A mower's control hatch must stay shut until the stop button is pressed. The button pushes a slider back, which frees the hatch's hook. Datum: midway between two guide bosses, on the plane where the slider rests; y towards the hook.

- Bosses: at x ±11, each 5.7 x 9.1 mm, long side along y. Washers 9 mm across hold down from 3.1 mm above the plane.
- Hook: its barb ends at y 17.3 and its stem begins at y 20; it pulls up from below. Hold 50 N.
- Button: a wedge 2.4 mm wide comes down 4 mm at y -8 and must move the slider back 2.9 mm.
- Return spring: 5.4 mm outside, front end at y -14, 3.2 N at rest.
- The hatch must snap shut without touching the button.
- No lubrication; 100,000 a year.

The slider is a flat plate 2.8 mm thick, which leaves 0.3 mm under the washers. Acetal slides dry on other plastics and springs back from knocks.

Two slots, 6.1 x 12.4 mm, run on the bosses. They are set 22 mm apart so that the plate can't twist much. Its nose reaches y 19.5 and covers the barb by 2.2 mm, so 2.9 mm of travel frees it with 0.7 mm to spare. The nose's upper edge has a 2 mm chamfer, on which the closing hook pushes the slider back.

A window in the middle takes the wedge. Its rear edge slopes 0.725 mm forward for each millimetre down, which turns the button's 4 mm into the 2.9 mm needed. A small tail centres the spring.

A 50 N pull acts about 14 mm ahead of the washers. Beside the slots and the window 17.8 mm of width remains, and the stress there is 700 / 23.3 = 30 MPa, safe for acetal. A two-plate mould makes it.

The part in FreeCAD (millimetres):

```python
"""Latch. The brief's datum lies at y = -44 here."""

import FreeCAD as App
import Part
from FreeCAD import Vector

SMALL_BOSS = 6.2
BUTTON_TRAVEL = 4
LATCH_SCREW = (11, -44)
LATCH_SPRING_Y = (-58, -74)
LATCH_TRAVEL = 2.9
LATCH_NOSE = -24.5
SLIDER_T = 2.8
SIDES = (-1, 1)


def both(*spots):
    """Each spot on the left and on the right."""
    return [(side * s[0], *s[1:]) for s in spots for side in SIDES]


def whole(half):
    """A symmetric outline from its right half."""
    return [*half, *((-c[0], *c[1:]) for c in reversed(half))]


def prism(points, direction):
    """A closed outline through points, extruded along direction."""
    return Part.Face(Part.makePolygon([*points, points[0]])).extrude(direction)


def upright_edges(shape):
    """The edges centred at half the slider's thickness."""
    return [e for e in shape.Edges if abs(e.CenterOfMass.z - SLIDER_T / 2) < 1e-3]


def guide_slot(at, travel):
    """The slot in which a slider runs back along its boss."""
    width, length = SMALL_BOSS - 0.1, 9.5 + travel
    corner = Vector(at[0] - width / 2, at[1] + travel / 2 - length / 2, 0)
    slot = Part.makeBox(width, length, SLIDER_T, corner)
    return slot.makeFillet(1.1, upright_edges(slot))


RAMP_Y, RAMP = -52, LATCH_TRAVEL / BUTTON_TRAVEL  # the button's wedge in the latch

tail = LATCH_SPRING_Y[0]
outline = whole([(1.4, tail - 5), (1.4, tail), (17, tail), (17, -33), (6, -31), (6, LATCH_NOSE)])
latch = prism([Vector(x, y, 0) for x, y in outline], Vector(0, 0, SLIDER_T))
latch = latch.makeFillet(2, [e for e in upright_edges(latch) if abs(abs(e.CenterOfMass.x) - 17) < 1e-3])

# the upper edge of the nose
nose = [
    e for e in latch.Edges
    if abs(e.CenterOfMass.y - LATCH_NOSE) < 1e-3 and abs(e.CenterOfMass.z - SLIDER_T) < 1e-3
]
latch = latch.makeChamfer(2, nose)

ramp = [(RAMP_Y, SLIDER_T), (RAMP_Y + RAMP * 2, SLIDER_T - 2), (RAMP_Y + RAMP * 2, 0), (-40, 0), (-40, SLIDER_T)]
cuts = [guide_slot(at, LATCH_TRAVEL) for at in both(LATCH_SCREW)]
cuts.append(prism([Vector(-2, y, z) for y, z in ramp], Vector(4, 0, 0)))
for tool in cuts:
    latch = latch.cut(tool)

result = latch.removeSplitter()
Part.show(result)
```
